The engine's cooling water comes in through a box on the outside of the transom, and its mouth needs a guard. The mouth faces aft and is always under water, in weed, sand and silt.

From the centre of the mouth: the clear opening is 190 wide and 110 high. Round it lies a 15 mm thick aluminium flange, 244 × 164, with M6 threads at ±111 across and ±71 up.

The engine draws 64 l/min through a 38 mm valve. The ballast pump draws another 45 l/min from the same box through a valve of its own, and may run at the same time. Nothing thicker than 8 mm may pass. Keep the inflow below 0.2 m/s so that weed isn't held against the guard. The driver must be able to take it off to clean the box. We build ten boats a year.

Low inflow speed decides the open area. Fifteen upright slots, each 6 × 106 mm, give 9,420 mm². At the engine's 64 l/min the water enters at 0.00107 / 0.00942 = 0.11 m/s, and the open area is over eight times the bore of the engine's valve. With the ballast pump running too, 109 l/min enters at 0.00182 / 0.00942 = 0.193 m/s, which is within the limit. That sets the slots' length: at 100 mm they would give only 8,900 mm² and 0.204 m/s, 2% over the limit. The 6 mm width keeps out anything thicker than 8.

The slots stand 12 mm apart, leaving 6 mm bars. Together they cover 174 × 106, so all of them open into the 190 × 110 mouth and none is blocked by the flange.

The guard is one flat 5 mm plate of 5052-H32, the same family of metal as its seat, so the two don't corrode each other. Laser cutting makes slots, outline and holes in one run. Four 6.6 mm holes take M6 screws, and it lifts off for cleaning.

The model, in CadQuery:

```python
"""Intake grating."""

import cadquery as cq

SKIN = 5
CLEAR = {3: 3.4, 4: 4.5, 5: 5.5, 6: 6.6, 8: 9, 10: 11, 12: 13.5}
CHEST = (200, 120, 5, 8)
CHEST_RIM = 22
GRATING = (6, 106, 12, 15)


def corners(width, height, centre=(0, 0)):
    return [(centre[0] + a * width / 2, centre[1] + b * height / 2) for a in (-1, 1) for b in (-1, 1)]


CHEST_FACE = (CHEST[0] + 2 * CHEST_RIM, CHEST[1] + 2 * CHEST_RIM, 12)
GRATING_SCREWS = corners(CHEST[0] + CHEST_RIM, CHEST[1] + CHEST_RIM)

width, length, pitch, count = GRATING
face_width, face_height, face_radius = CHEST_FACE
grating = (
    cq.Workplane("XY")
    .box(face_width, face_height, SKIN, centered=(True, True, False))
    .edges("|Z")
    .fillet(face_radius)
    .faces(">Z")
    .workplane(origin=(0, 0, SKIN))
    .rarray(pitch, 1, count, 1)
    .slot2D(length, width, angle=90)
    .cutThruAll()
    .faces(">Z")
    .workplane(origin=(0, 0, SKIN))
    .pushPoints(GRATING_SCREWS)
    .hole(CLEAR[6])
)

result = grating
```
